Each channel of an 8-channel, 10 µL air-displacement pipette needs a body that carries the disposable tip at one end and a piston seal at the other. From the end face in the tip, the fitting is 3.1 mm across and widens 0.07 mm per mm for 8 mm, for tips with a 3.4 mm bore at the mouth; a plate with a 4.1 mm hole lies from 17 to 19 mm and carries the part on its upper face, and a spring-loaded retainer with a 3.86 mm plug 2.75 mm long presses in from above and seats at 25.1 mm. A 1.05 mm piston comes down to 2.5 mm, through a stationary O-ring of 1 mm bore and 1 mm cord held between 20.6 and 21.6 mm; the part lifts 2.2 mm in a room 6.4 mm wide, takes 20 N from a tip pushed on by hand, is autoclaved at 121 °C, and 48,000 are needed a year.

Steam at 121 °C and a sealing taper point to PVDF, which stands that heat. It is injection moulded, with the parting line at the cup's rim, so no seam crosses the tip's taper or the seal's seat.

The taper follows the fitting, and a standard tip meets it (3.4 − 3.1) / 0.07 = 4.3 mm in. A 0.3 mm lead-in at the end finds the tip's mouth. Just above the tip, 20 N on 7.9 mm² is 2.5 MPa.

Air between piston and sample swells with warmth, so the bore stays close to the piston. It narrows from 1.54 to 1.2 mm and ends 0.3 mm below the piston's lowest point. There it drops to 0.7 mm, where the two core pins meet.

A cup 6 mm across stands on the plate and holds the seal. The 2.8 mm gland leaves (2.8 − 1.05) / 2 = 0.875 mm for the 1 mm cord, a squeeze of 12.5%. The cup's 3.8 mm mouth grips the retainer with 0.06 mm of press.

The model, in build123d:

```python
"""Cylinder. From the cone's end face at z = 0: tip cone 10, whose taper seals in the tip, and the seal's cup above."""

from build123d import *

CONE_D, CONE_TAPER, CONE_L, STEM_D = 3.1, 0.07, 8, 4  # it ends at the standard's end face, with no nose further down the tip
CONE_LEAD = 0.3  # finds the tip's mouth
TIP_Y = -1.5
CONE_SEAT, CONE_GIVE = 4.4, 2.2  # a sprung cone presses so deep into its tip, and gives way until the tip meets the stripper
CONE_Y = TIP_Y - CONE_SEAT
PISTON_L = 37
BLOW_OUT = 2.3
CUP_D, CUP_H, CUP_BORE = 6, 6.1, 3.8
GLAND_D = 2.8
GLAND_H = 1
GLAND_DEPTH = 4.5
RETAINER_H = 2.75
PLATE_Y = 11.1
PLATE_T = 2
CUP_Y = PLATE_Y + PLATE_T
BAR_Y = 35.6
BAR_WEB = 2.5
BAR_TOP_Y = BAR_Y + BAR_WEB
BORE_END_Z = BAR_TOP_Y - PISTON_L - BLOW_OUT - CONE_GIVE - 0.3 - CONE_Y


def turned(*points):
    """A solid of revolution about Z, from (radius, z) points."""
    with BuildPart() as part:
        with BuildSketch(Plane.XZ):
            Polygon(*points, align=None)
        revolve(axis=Axis.Z)
    return part.part


cup = CUP_Y - CONE_Y
top = cup + CUP_H
mouth, floor = top - RETAINER_H - 0.2, top - GLAND_DEPTH

result = turned((0.42, 0), (CONE_D / 2 - CONE_LEAD, 0), *(((CONE_D + CONE_TAPER * z) / 2, z) for z in (CONE_LEAD, CONE_L)),
              (STEM_D / 2, cup), (CUP_D / 2 - 0.05, cup), (CUP_D / 2, top), (CUP_BORE / 2, top), (CUP_BORE / 2, mouth),
              (GLAND_D / 2 + 0.25, mouth), (GLAND_D / 2, floor + GLAND_H), (GLAND_D / 2, floor), (0.77, floor), (0.6, BORE_END_Z), (0.35, BORE_END_Z - 0.4))
```
